The plate closes the back of a five-barrel toy dart launcher. It backs up the springs and carries the release gear. Datum: the launcher's axis on the barrel block's end face, z away from the barrels; angles from +x.

- Five springs, 5.6 mm outside and 4.6 inside, on radius 10 at 54°, 126°, 198°, 270° and 342°. Each pushes 7.5 N when cocked; before assembly they stand 11.6 mm out of the block.
- The block has 3.2 mm holes on radius 10, 24 mm deep and narrowing by 0.6° a side, and 2.6 mm screws on radius 14.2, both at 18°, 90°, 162° and 234°. Round its axis it is open to radius 5.5.
- Latches, 2.4 mm wide, rise at the springs' angles between radius 15 and 18 and swing outward. Their tips run inward from z = 2.1.
- A cam that reaches radius 9 turns on a 2 mm pin on the axis, from z = 1.9. Its gear, 18.7 mm across, starts at z = 5.4.
- A second 2 mm pin stands at (8.7, -7.5), its gear from z = 6.
- A microswitch with 2 mm holes sits at (15.8, 11.8) and (20.1, 7.0), z = 7.8.
- 60,000 a year.

Five cocked springs push 5 × 7.5 = 38 N, which ABS carries easily. The plate is 42 mm across and 1.8 mm thick, just under the cam at z = 1.9. It is moulded, parted through its thickness.

Assembly is the harder problem, because the springs stand 11.6 mm proud and want to topple. Two 14 mm pegs enter two of the block's holes before the plate meets the springs, and short studs then centre each coil.

Each latch gets a 2.7 mm slot, open at the rim so that it can swing out. The slot's inner end at radius 15 is its stop. Ribs 2.8 mm high on both sides keep the turning cam from dragging the latch sideways.

The cam's pin gets a boss underneath, to lengthen its hold. The second pin stands only 11.5 mm away, so its post is cut back to clear the cam gear's teeth by 0.3 mm. Two stepped pegs carry the microswitch, on small tabs where they overhang the rim.

The part in CadQuery (millimetres):

```python
"""Breech plate. The barrel block's end face, the brief's z = 0, lies at z = -25 here; the axes point the same way."""

import math
import cadquery as cq

LEAD_IN = 0.3  # chamfer of sockets, bores and pegs
RIB_DRAFT = 0.6
RIB = 1.2
PLAY = 0.15
FAR = 60  # well past the plate's rim
BARRELS = 5
BARREL_RING = 10
SCREW = (2.6, 8, 2.05, 2.8)
MODULE = 0.5
PINION = 10
WHEEL = 36
SHIFT = 0.3
CENTRES = MODULE * (PINION + WHEEL) / 2
WHEEL_T = 2.5
LONG_PINION_T = 7
GEAR_PIN = 2
TIP_ROOM = 0.3  # between a wheel's teeth and the boss of the next pin
WHEEL_ROOM = MODULE * (WHEEL + 2 - 2 * SHIFT) + 2 * TIP_ROOM
BARREL_ANGLES = tuple(270 + 360 / BARRELS * k for k in range(BARRELS))
BREECH = -25
BREECH_T = 1.8
BREECH_R = 21
LATCH_T = 2.4
LATCH_IN = 15
CAM_R = (4.8, 9)
CAM_SWITCH_AT, CAM_SWITCH_TURN, CAM_SWITCH_Z = (19.65, -5), 42, -17.2
LAUNCH_GEAR_TOPS = (-9.5, -6.2, -2.4)  # of the three gears above the cam; the first, on the second pin, has the long pinion
CAM_PIN_FOOT = -27
IDLER_PIN_FOOT = -24.2
BREECH_SCREWS, BREECH_PEG = (18, 162), (3.1, 14)  # two pegs guide the plate down before it meets the springs
MOUNT_SCREWS = (90, 234)
LEG_RING = 14.2
LAUNCH_MOTOR = (0, -15)
CAM_SWITCH_PITCH = 6.5  # between the mounting holes
CAM_SWITCH_HOLE = 2  # mounting hole


def tan(degrees):
    return math.tan(math.radians(degrees))


def polar(radius, degrees, centre=(0, 0)):
    return centre[0] + radius * math.cos(math.radians(degrees)), centre[1] + radius * math.sin(math.radians(degrees))


def post(at, d, z0, z1, draft=0.0):
    """A round pin or hole, d across at z0. It narrows on its way to z1 by the draft, and widens if that is negative."""
    foot, way, length = cq.Vector(*at, z0), cq.Vector(0, 0, math.copysign(1, z1 - z0)), abs(z1 - z0)
    if draft:
        return cq.Workplane(obj=cq.Solid.makeCone(d / 2, d / 2 - length * tan(draft), length, foot, way))
    return cq.Workplane(obj=cq.Solid.makeCylinder(d / 2, length, foot, way))


def peg(at, d, z0, z1, draft=0.0):
    """A post whose tip, at z1, has a lead-in."""
    neck = z1 - math.copysign(1.5 * LEAD_IN, z1 - z0)
    return post(at, d, z0, neck, draft).union(post(at, d - 2 * abs(neck - z0) * tan(draft), neck, z1, 35))


def bore(at, d, z0, z1):
    """A hole whose mouth, at z0, has a lead-in."""
    way, r = math.copysign(1, z1 - z0), d / 2
    return (
        cq.Workplane("XZ", origin=(*at, 0))
        .polyline([(0, z0 - way * 0.1), (r + LEAD_IN + 0.1, z0 - way * 0.1), (r, z0 + way * LEAD_IN), (r, z1), (0, z1)])
        .close()
        .revolve(360, (0, 0, 0), (0, 1, 0))
    )


def idler(a, b):
    """The place of a pin that lies one centre distance from both a and b, left of the line from a to b."""
    return polar(CENTRES, math.degrees(math.atan2(b[1] - a[1], b[0] - a[0]) + math.acos(math.dist(a, b) / 2 / CENTRES)), a)


def cam_switch_seat(k):
    """A mounting hole's place on the launcher: the lever's side of the switch faces the cam."""
    turn = cq.Location((0, 0, 0), (0, 0, 1), CAM_SWITCH_TURN)
    x, y = CAM_SWITCH_AT
    return (turn * cq.Location((x, y + k * CAM_SWITCH_PITCH / 2, 0))).toTuple()[0][:2]


top, pin, half = BREECH + BREECH_T, idler((0, 0), LAUNCH_MOTOR), LATCH_T / 2 + PLAY
post_top = LAUNCH_GEAR_TOPS[0] - WHEEL_T - LONG_PINION_T - 0.1
seats = [cam_switch_seat(k) for k in (1, -1)]

plate = cq.Workplane("XY", origin=(0, 0, BREECH)).circle(BREECH_R).extrude(BREECH_T)
for at in seats:
    plate = plate.union(post(at, 5, BREECH, top))

# they guide the latches against the cam's drag
rib_in, rib_out = CAM_R[1] + 0.6, BREECH_R - 0.5
for k in (1, -1):
    rib = (
        cq.Workplane("XY", origin=(0, 0, top))
        .center((rib_in + rib_out) / 2, k * (half + RIB / 2))
        .rect(rib_out - rib_in, RIB)
        .extrude(2.8, taper=RIB_DRAFT)
    )
    for angle in BARREL_ANGLES:
        plate = plate.union(rib.rotate((0, 0, 0), (0, 0, 1), angle))

# a slot's end stops its latch
slots = (
    cq.Workplane("XY", origin=(0, 0, BREECH - 1))
    .polarArray((LATCH_IN + FAR) / 2, BARREL_ANGLES[0], 360, BARRELS)
    .rect(FAR - LATCH_IN, 2 * half)
    .extrude(BREECH_T + 2)
)
plate = plate.cut(slots)

# cut back where the cam gear's teeth pass
plate = plate.union(post(pin, 4.2, top, post_top, RIB_DRAFT).cut(post((0, 0), WHEEL_ROOM, top, post_top, -RIB_DRAFT)))
plate = plate.union(post((0, 0), 5, BREECH, BREECH - 3))
for at in seats:
    plate = plate.union(post(at, 3.8, top, CAM_SWITCH_Z, RIB_DRAFT))
    plate = plate.union(post(at, CAM_SWITCH_HOLE - 0.1, CAM_SWITCH_Z, CAM_SWITCH_Z + 4, RIB_DRAFT))
for angle in BARREL_ANGLES:
    plate = plate.union(post(polar(BARREL_RING, angle), 3.6, BREECH, BREECH - 2, 5))  # spring seats
for angle in MOUNT_SCREWS:
    plate = plate.union(peg(polar(BARREL_RING, angle), BREECH_PEG[0], BREECH, BREECH - BREECH_PEG[1], RIB_DRAFT))

plate = plate.cut(bore(pin, GEAR_PIN, post_top, IDLER_PIN_FOOT)).cut(bore((0, 0), GEAR_PIN, top, CAM_PIN_FOOT))
for angle in (*MOUNT_SCREWS, *BREECH_SCREWS):
    plate = plate.cut(post(polar(LEG_RING, angle), SCREW[3], BREECH - 1, 0))

result = plate
```
